A hydraulic lifting rod needs a bearing where it leaves its cylinder.

- Rod: 22 mm f7, ground and hard chromed, sliding 160 mm at up to about 12 mm/s.
- Seat: a 25 mm H7 bore in an aluminium gland, 8 mm deep, ending on a shoulder. A wiper sits directly outside it.
- Side load: 1.5 kN while pumping, 4 kN when someone stands on the pedal.
- The rod seal lies on the cylinder side, so only an oil film reaches the bearing.
- It must not creep out of its seat.
- Yearly need: 3,000.

The seat leaves a 1.5 mm wall and 8 mm of length. With the edges broken, 4 kN on 22 × 7.4 mm is 25 MPa. Phosphor bronze takes that at slow speed on an oil film, and it runs well on chrome.

I hold it by a press fit alone. The outside is 25.05 mm js7, which stays between 0.018 and 0.061 mm tight in an H7 seat. Pressing closes the bore by about 0.03 mm, so I turn it to 22.03 mm, and it ends near 22.00 with the f7 rod free inside. Outside and bore are cut in one chucking to keep them concentric, since an eccentric bush would push the rod against its seal. The leading end has a long, shallow chamfer, 0.3 mm over 1 mm, to start it straight.

The model, in FreeCAD:

```python
"""Rod bush."""

import FreeCAD as App
import Part
from FreeCAD import Vector

PRESS = 0.05
CLOSE_IN = 0.03  # the bore of a bronze bush shrinks by this as it is pressed in
EDGE = 0.3
SEAL_LEAD_L = 1
ROD_D = 22
ROD_BUSH_D, ROD_BUSH_L = 25, 8


def starts(d, z, edge=EDGE, run=None):
    """A diameter that begins at z with a chamfer."""
    return [(d - 2 * edge, z), (d, z + (run or abs(edge)))]


def ends(d, z, edge=EDGE, run=None):
    """A diameter that ends at z with a chamfer; a negative edge opens a bore."""
    return [(d, z - (run or abs(edge))), (d - 2 * edge, z)]


ROD_BUSH_OUTLINE = [*starts(ROD_BUSH_D + PRESS, 0), *ends(ROD_BUSH_D + PRESS, ROD_BUSH_L, EDGE, SEAL_LEAD_L)]
ROD_BUSH_BORE = [*starts(ROD_D + CLOSE_IN, 0, -EDGE), *ends(ROD_D + CLOSE_IN, ROD_BUSH_L, -EDGE)]


def half_section(outline, bore):
    """Half the section of a round piece, to revolve about Z."""
    points = [Vector(d / 2, 0, z) for d, z in outline + bore[::-1]]
    return Part.Face(Part.makePolygon(points + points[:1]))


bush = half_section(ROD_BUSH_OUTLINE, ROD_BUSH_BORE).revolve(Vector(0, 0, 0), Vector(0, 0, 1), 360)

result = bush
Part.show(result)
```
